- Marks 3, 6 or 9 o'clock on a watch dial, bright gold by day, and by night readable through luminous paste that it holds.
- Seat: a pocket in the dial 0.1 mm deep, 1.66 mm across and 1.56 mm along the radius at its floor, with sides that open upward.
- Inward, the recess of a small dial begins 13.23 mm from the dial's centre; the pocket's floor spans 13.47 to 15.03 mm.
- The minute hand ends at 13.2 mm, short of the pocket.
- Indoors of the case: dry, only shocks from the wrist.
- Needed: 150,000 a year.

The paste needs a window with a wall all round, and the eye needs a bright edge. I make a frame 1.6 × 1.5 mm, which drops into the pocket with 0.03 mm play. Its rim is 0.25 mm wide and leaves a window of 1.1 × 1.0 mm, 46% of the face, for the paste.

The frame is 0.3 mm thick: 0.1 mm sits in the pocket and 0.2 mm stands proud, so that it reads as a raised marker. The paste fills the full 0.3 mm and bonds to the dial below.

It is blanked from brass C260 strip, tumbled and gilded. The rim is a little narrower than the strip is thick, so the die must be sharp and the strip well backed. I accept that for a larger glowing area.

The model, in FreeCAD:

```python
"""Square marker. The origin is the middle of its outer end, on the pocket's floor and 15 mm from the dial's centre; y points outward."""

import FreeCAD as App
import Part
from FreeCAD import Vector

MARKER_W, MARKER_RIM, MARKER_T = 1.6, 0.25, 0.3
SQUARE_L = 1.5

length = SQUARE_L

outer = Part.makeBox(MARKER_W, length, MARKER_T, Vector(-MARKER_W / 2, -length, 0))
opening = Part.makeBox(
    MARKER_W - 2 * MARKER_RIM,
    length - 2 * MARKER_RIM,
    MARKER_T,
    Vector(-MARKER_W / 2 + MARKER_RIM, -length + MARKER_RIM, 0),
)
frame = outer.cut(opening)

result = frame
Part.show(result)
```
